A lift mast's two uprights stand on a base plate and are pulled forward by the load. Each needs a stiffener behind it. Zero is the upright's rear edge and the base plate's top.
- The upright is a channel with its 15.9 mm web in line with the stiffener. It is 114 mm deep and 1,270 mm high.
- A cross tie 19.05 mm thick lies on its rear edge up to 286 mm; the next tie starts at 716 mm.
- The base plate ends 112.9 mm behind the upright.
- The load bends each upright's foot forward with 4.7 kN m.
- One of the pair is also the target of an inductive switch, Ø12 mm, range 4 mm. Its face comes to 106.4 mm behind the upright, 214 mm up, when the mast is drawn in.
- 400 a year, indoors.

Without help, the upright's end weld takes the whole 4.7 kN m over a depth of 114 mm. A plate behind it carries the pull further back. With a lever of about 170 mm it takes 28 kN, which is 17 MPa over its 86 x 19 mm foot.

I cut it by laser from 19 mm S355, a little thicker than the web it stands behind. The cross tie is in the way at the bottom, so the plate stands behind the tie up to 286 mm and then steps forward onto the upright. It runs on to 546 mm and tapers to 18 mm there, so the stiffness doesn't end in one jump.

The rear edge is straight and upright to 234 mm, 20 mm above the switch's axis, and lies 104.9 mm behind the upright. That gives the switch a flat target at 1.5 mm, well within its range, and no separate flag is needed.

CAD program (CadQuery, mm):

```python
"""Mast gusset.

x runs across from the middle of the plate's thickness, y forward and z up.
The upright's rear edge is at y = 732.85 and the base plate's top at z = 54.05.
"""

import cadquery as cq

T19 = 19.05
RAIL_W = 114.3
BASE_Z = 35
BASE_Y = (620, 850)
MAST_X = 315
MAST_Y = 790
MAST_Z = BASE_Z + T19
MAST_BACK = MAST_Y - RAIL_W / 2
TIE_Y = MAST_BACK - T19
LOWER_TIE_TOP = 340
GUSSET_TOP = 600
REACH_SWITCH = (T19 / 2 - MAST_X, 268)

corners = [
    (BASE_Y[0] + 8, MAST_Z),
    (TIE_Y, MAST_Z),
    (TIE_Y, LOWER_TIE_TOP),
    (MAST_BACK, LOWER_TIE_TOP),
    (MAST_BACK, GUSSET_TOP),
    (MAST_BACK - 18, GUSSET_TOP),
    (BASE_Y[0] + 8, REACH_SWITCH[1] + 20),
]
gusset = cq.Workplane("YZ").polyline(corners).close().extrude(T19 / 2, both=True)

result = gusset
```
